A connector box of 3 mm sheet steel is screwed to the upright rear face of a robot's cast base. Cables pass between them through a 280 × 140 opening with R20 corners. We need the seal for this joint.

Heights count from the floor and widths from the machine's middle. The opening's centre is 135 high. Five M10 screws, with their heads inside the box, cross the joint: at ±170 wide, 50 and 200 high, and one more at +170, 125 high. Each has a steel washer, Ø24 × 2.5, between the two faces; these washers fix the gap and carry the clamping force. The flat face common to both parts is 376 wide and reaches from 15 to 235 high.

Dust and splashes must stay out, and some oil may reach the joint. The box comes off now and then for service. Quantity: 12 a year.

The washers hold the gap at 2.5 mm, so 3 mm sheet is squeezed by 17% beside the screws, however hard they are tightened. Above and below the opening there is no screw for 340 mm. There the rubber pushes the box's thin wall back by some tenths of a millimetre and is squeezed less, though the bent wall still presses on it. Any hollow in the wall or the base comes off the 0.5 mm of squeeze, so both are tried with a straightedge before the gasket goes in. NBR stands the oil.

A flat ring cut by laser suits twelve a year, since there is no tool to make. The outline is 374 wide, from 20 to 232 high, and stays on the common face. The opening matches the cables' opening exactly, so no lip of rubber hangs among them.

Each screw hole is 24.5, which lets the washer sit inside the rubber and touch metal on both sides. With smaller holes the washers would lie on the gasket and no longer set the gap. Between these holes and the opening nearly 18 mm of rubber remain. Outside the holes there are nearly 5 mm, enough to keep the piece whole while it is handled. At the screws this narrow rim is the actual seal, since water that passes it can follow a screw through the wall into the box. It is wider than it is thick and fully squeezed beside the washers, so it keeps splashes out; a gasket that is torn there is replaced.

CAD program (FreeCAD, mm):

```python
"""Box gasket."""

import FreeCAD as App
import Part
from FreeCAD import Vector

WASHERS = {6: (6.4, 12, 1.6), 12: (13, 24, 2.5)}  # ISO 7089: bore, outside, thickness
DUCT_MOUTH = (280, 140)
DUCT_MOUTH_Z = 135
DUCT_CORNER = 20
BOX_SCREWS, EARTH_SCREW = [(y, z) for y in (-170, 170) for z in (50, 200)], (170, 125)
BOX_HOLES = [*BOX_SCREWS, EARTH_SCREW]
BOX_GASKET = 3


def rounds(d, centres, height):
    return [Part.makeCylinder(d / 2, height, Vector(x, y, 0)) for x, y in centres]


def oblong(x0, x1, y0, y1, radius, height):
    box = Part.makeBox(x1 - x0, y1 - y0, height, Vector(x0, y0, 0))
    upright = [e for e in box.Edges if abs(e.Vertexes[0].Z - e.Vertexes[1].Z) > height / 2]
    return box.makeFillet(radius, upright)


def centred(size, at, radius, height):
    return oblong(at[0] - size[0] / 2, at[0] + size[0] / 2, at[1] - size[1] / 2, at[1] + size[1] / 2, radius, height)


gasket = oblong(-187, 187, 20, 232, 8, BOX_GASKET)
gasket = gasket.cut(centred(DUCT_MOUTH, (0, DUCT_MOUTH_Z), DUCT_CORNER, BOX_GASKET))
for hole in rounds(WASHERS[12][1] + 0.5, BOX_HOLES, BOX_GASKET):
    gasket = gasket.cut(hole)

result = gasket
Part.show(result)
```
